Between the grease piston and the recoil spring of a crawler's track tensioner, one part has to pass on the piston's push, up to 149 kN, and anchor the rod that holds the spring compressed with 103 kN. From the piston's front face, which is 88 mm across with a pilot of 40 × 8 in its middle, a spring seat plate with a 98 mm hole lies from 8 to 33.4, the spring with its 100 mm bore begins there, and the rod's 52 mm shoulder comes at 233.4 with an M36 × 3 stud 44 long pointing back. The yearly number is 80.

Push and pull both run along one axis, so this is a turned piece, in S355 because the seat and the piston are welded to it.

At the back a 40 mm recess, 9 deep, takes the piston's pilot and keeps the two in line for welding. A shoulder, 104 × 8 mm, stands behind the seat plate, so the spring's force reaches it by contact: at its worst, 149,000 N on the ring between 98 and 104 is about 156 MPa.

In front of it a 96 mm land passes through the seat and goes 20 mm into the spring to centre it. Then a 60 mm nose runs on for 180 to the rod's shoulder. Round the thread its section is 1,810 mm², so the rod's pull gives 57 MPa.

The M36 × 3 thread is 49 deep, 5 more than the stud, so the rod's shoulder seats on the nose before the stud bottoms.

CAD program (build123d, mm):

```python
"""Spring post. Carries the spring's seat and the tie rod; the piston pushes on its back."""

import math
from build123d import *

T25 = 25.4
SPIGOT_D, SPIGOT_L = 96, 20  # the land: its diameter, and how far it goes into the back end of the spring
SHOULDER_D, BOSS_FLANGE = 104, 8  # the shoulder behind the spring's seat plate: diameter and thickness
PILOT_D, PILOT_L, NOSE_D, NOSE_L = 40, 8, 60, 180  # the piston's pilot in the spring post, and the post's nose
ROD_THREAD = 36
ROD_STUD = 44
STUD_PITCH = 3  # the tie rod's stud has a fine thread, and its tail a coarse one


def outline(corners, plane=Plane.XY):
    """A polygon of corners (x, y) or (x, y, radius)."""
    with BuildSketch() as sketch:
        Polygon(*[c[:2] for c in corners], align=None)
        for x, y, radius in (c for c in corners if len(c) > 2):
            fillet(sketch.vertices().sort_by_distance((x, y, 0))[0], radius)
    face = sketch.face()
    return plane * (face if face.normal_at().Z > 0 else -face)


def chamfered(corners):
    """The points of a turned outline of corners (r, z) or (r, z, chamfer)."""
    points = []
    for k, corner in enumerate(corners):
        if len(corner) == 2:
            points.append(corner)
            continue
        for other in (corners[k - 1], corners[(k + 1) % len(corners)]):
            share = corner[2] / math.dist(corner[:2], other[:2])
            points.append(tuple(a + share * (b - a) for a, b in zip(corner[:2], other[:2])))
    return points


def half_section(corners):
    return outline(chamfered(corners), Plane.XZ)


def drill_depth(pitch, thread_depth):
    return thread_depth + 3 * pitch


SPIGOT_END, ROD_TAP = BOSS_FLANGE + T25 + SPIGOT_L, ROD_STUD + 5
NOSE_END = SPIGOT_END + NOSE_L
SPRING_POST = [(0, PILOT_L + 1), (PILOT_D / 2, PILOT_L + 1), (PILOT_D / 2, 0, 1), (SHOULDER_D / 2, 0, 1), (SHOULDER_D / 2, BOSS_FLANGE), (SPIGOT_D / 2, BOSS_FLANGE), (SPIGOT_D / 2, SPIGOT_END, 3),
               (NOSE_D / 2, SPIGOT_END), (NOSE_D / 2, NOSE_END, 1), (0, NOSE_END)]

with BuildPart() as post:
    revolve(half_section(SPRING_POST), Axis.Z)
    with Locations((0, 0, NOSE_END)):
        CounterBoreHole((ROD_THREAD - STUD_PITCH) / 2, ROD_THREAD / 2, ROD_TAP, drill_depth(STUD_PITCH, ROD_TAP))

result = post.part
```
